Behind this cover sit the power supply, control board and gas hoses of a nitrogen cabinet. A technician takes it off for service.

- It closes an opening 840 wide and 280 high, with 10 mm corners, in a flat rear panel.
- Eight M4 nuts are fixed in that panel. From the opening's centre they lie at (±432, ±152), (±432, 0) and (0, ±152) mm.
- Up to 25 W of heat must escape, and nitrogen from a leaking hose must not collect inside.
- Fingers must not reach the mains wiring.
- The outside is wiped with isopropanol, and bare hands hold the edges.

Nothing loads this cover, so a flat 1.2 mm sheet of 304 will do. Eight screws hold it against the rear panel, and it needs no folds. The laser cuts everything in one go; the edges are then ground, since hands hold them, and the face is polished.

The plate is 888 × 328 mm, which laps the opening by 24 mm on every side and puts the screws midway across that lap. Its corners have a 10 mm radius. The holes are 5 mm for M4 screws, enough play for eight nuts to line up.

For heat and any leaked gas I cut sixteen upright slots, 80 × 4 mm at 20 mm pitch. Together they open about 50 cm². At 4 mm wide they keep fingers out, and the 16 mm webs between them keep the sheet stiff.

CAD program (OpenSCAD, mm):

```openscad
// Service cover.

$fn = 96;

T = 1.2;
LOOSE_4 = 5;  // M4 clearance hole, with more play
HATCH_W = 840;
HATCH_H = 280;
HATCH_LAP = 24;
CORNER_R = 10;

SLOT_L = 80;
SLOT_W = 4;
SLOT_PITCH = 20;
SLOTS = 16;

module rounded_rectangle(w, h, r) {
    offset(r = r)
        square([w - 2 * r, h - 2 * r], center = true);
}

module cover_screws() {
    for (x = [-1, 0, 1], y = [-1, 0, 1])
        if (x != 0 || y != 0)
            translate([x * (HATCH_W + HATCH_LAP) / 2, y * (HATCH_H + HATCH_LAP) / 2])
                circle(d = LOOSE_4);
}

module slot(l, w) {
    hull()
        for (y = [-1, 1])
            translate([0, y * (l - w) / 2])
                circle(d = w);
}

linear_extrude(height = T)
    difference() {
        rounded_rectangle(HATCH_W + 2 * HATCH_LAP, HATCH_H + 2 * HATCH_LAP, CORNER_R);
        cover_screws();
        for (i = [0 : SLOTS - 1])
            translate([(i - (SLOTS - 1) / 2) * SLOT_PITCH, 0])
                slot(SLOT_L, SLOT_W);
    }
```
